This tube is the sliding upper half of a microphone stand's mast and needs at least 600 mm of stroke; it runs in a guide bored 19.5 mm for a 19 mm tube, inside an outer tube of 23 mm bore. A curved 8 mm clamp shoe, centred 12 mm below the outer tube's top, presses on it with up to 1,250 N, two half shells 70 mm long are pegged to opposite sides of its tail by 4.8 mm pegs 7 and 27 mm from the end and meet the shoe at full height, and 22 mm must stand above the outer tube at the lowest setting. Its top takes a stud whose shank is made to suit the bore, with a groove 0.4 mm deep from 7 to 10.5 mm below the tube's end; the top carries 100 N down and 4 N m of bending, and 50,000 are made a year.

The length follows from what can't move. At full height the shells stop against the shoe, so 12 + 4 + 70 = 86 mm stays inside. With 22 mm always above the outer tube, 600 mm of stroke needs 708 mm of tube. I cut it at 735 and get 627 mm.

Stock steel tube of 19 mm suits the guide and leaves room for a powder coat. I take a 1.2 mm wall because the shoe presses on a small patch; denting is to be tested. Bending is mild: 4 N m gives 14 MPa, and the extended tube bends about 1.5 mm at its top.

Two 5 mm holes go through both walls at the tail, so each half shell has its own pair. At the top the wall is rolled in by 0.5 mm over the stud's groove. That crimp holds the stud without a weld or a pin, and nothing stands out beyond the tube's diameter.

The model, in OpenSCAD:

```openscad
// Inner mast.

$fn = 96;

INNER_WALL = 1.2; // the inner tubes take the shoes' pressure
INNER_MAST_D = 19;
INNER_MAST_L = 735;
PEG_D = 5;
PEGS_AT = [7, 27];
WAIST = [7, 10.5];
CRIMP = 0.5;

// The pegs of the stop go into the holes at its tail.
module pegs(d) {
    for (z = PEGS_AT)
        translate([0, 0, z])
            rotate([90, 0, 0])
                cylinder(d = PEG_D, h = 2 * d, center = true);
}

// Revolves a wall about Z, from its outside of [radius, height] points.
module turned(outside) {
    inside = [for (i = [len(outside) - 1 : -1 : 0]) outside[i] - [INNER_WALL, 0]];
    rotate_extrude()
        polygon(concat(outside, inside));
}

module inner_mast(d, length) {
    low = length - WAIST[1];
    high = length - WAIST[0];
    outside = [
        [d / 2, 0],
        [d / 2, low],
        [d / 2 - CRIMP, low + CRIMP],
        [d / 2 - CRIMP, high - CRIMP],
        [d / 2, high],
        [d / 2, length]
    ];

    difference() {
        turned(outside);
        pegs(d);
    }
}

inner_mast(INNER_MAST_D, INNER_MAST_L);
```
